Until the heat sink is clamped down, a processor lies loose in its socket. This part keeps it square there and guides the fitter. Datum: socket centre, board surface.
- Socket: 82 x 62 mm outside, 5 mm high, with a recess 0.2 mm larger than the processor's substrate.
- Processor: substrate 77.5 x 56.5 mm with its top at 5.5 mm; metal lid 68 x 50 mm, corners 2 mm, top at 8.0 mm.
- The heat sink's flat underside comes down to 8.0 mm and must touch only the lid.
- A steel frame round the socket, 2 mm high, has an 83 x 63 mm window.
- Nuts and wires stand from 48 mm either side of centre along the long axis.

It carries no load but handling. Surroundings reach about 70 °C, and it must be flame-retardant and insulating. Two per server: 200,000 a year.

A picture frame does the job: its window grips the processor's lid and its skirts locate on the socket. It lies on the substrate's edge at 5.5 mm and is 2.2 mm thick, so its top is at 7.7 mm and the sink passes 0.3 mm above it.

The window is 68.4 x 50.4 mm, 0.2 mm clear all round. Four skirts, one on each side, stand 0.3 mm off the socket. Together that would allow 0.5 mm of shift; crush ribs take up the window's 0.2 mm and leave 0.3 mm, against 0.1 mm each way in the socket's own recess, so it is the recess that keeps the processor square. The skirts end at 3.0 mm, 1 mm above the steel frame, because at 87 x 67 mm outside they would otherwise land on it.

PC-ABS V0 insulates, meets the flame requirement and stays firm at 70 °C. With nothing undercut, a simple two-plate mould makes it. There is no clip to the processor. With a plain window the two would be fitted one after the other, the processor first, as its substrate won't pass the window, and the carrier would come too late to guide the fitter. So each side of the window has two pointed, upright crush ribs 0.4 mm high, which cross the 0.2 mm gap and are crushed by the other 0.2 mm against the lid, and carrier and processor go in as one. At the underside, where the lid enters, the ribs are only 0.1 mm high, and they reach full height 1.5 mm further up, so that the lid squeezes them and doesn't shave off crumbs that could get under the heat sink. The carrier is pressed onto the processor until it lies on the substrate. The skirts overlap the socket by 2 mm and the substrate enters its recess by only 1 mm, so the skirts then find the socket first, to within 0.3 mm, and the recess does the rest.

CAD program (CadQuery, mm):

```python
"""Processor carrier."""

import cadquery as cq

opening = (
    cq.Workplane("XY", origin=(0, 0, 5.5))
    .rect(68.4, 50.4)
    .extrude(2.2)
    .edges("|Z")
    .fillet(2)
)

result = (
    cq.Workplane("XY", origin=(0, 0, 5.5))
    .rect(87, 67)
    .extrude(2.2)
    .edges("|Z")
    .fillet(2)
    .cut(opening)
)

side_pads = (
    cq.Workplane("XY", origin=(0, 0, 3))
    .pushPoints([(42.4, 0), (-42.4, 0)])
    .rect(2.2, 30)
    .extrude(2.5)
)
end_pads = (
    cq.Workplane("XY", origin=(0, 0, 3))
    .pushPoints([(0, 32.4), (0, -32.4)])
    .rect(40, 2.2)
    .extrude(2.5)
)

# Pointed ribs for the processor's lid to crush, pared low at the underside where it enters
lead_in = (
    cq.Workplane("XY", origin=(0, 0, 5.5))
    .rect(68.2, 50.2)
    .workplane(offset=2)
    .rect(67.4, 49.4)
    .loft()
)
crush_ribs = (
    cq.Workplane("XY", origin=(0, 0, 5.5))
    .pushPoints(
        [(x, y) for x in (-34.2, 34.2) for y in (-16, 16)]
        + [(x, y) for x in (-24, 24) for y in (-25.2, 25.2)]
    )
    .polygon(4, 0.8)
    .extrude(2.2)
    .cut(lead_in)
)

result = result.union(side_pads).union(end_pads).union(crush_ribs)
```
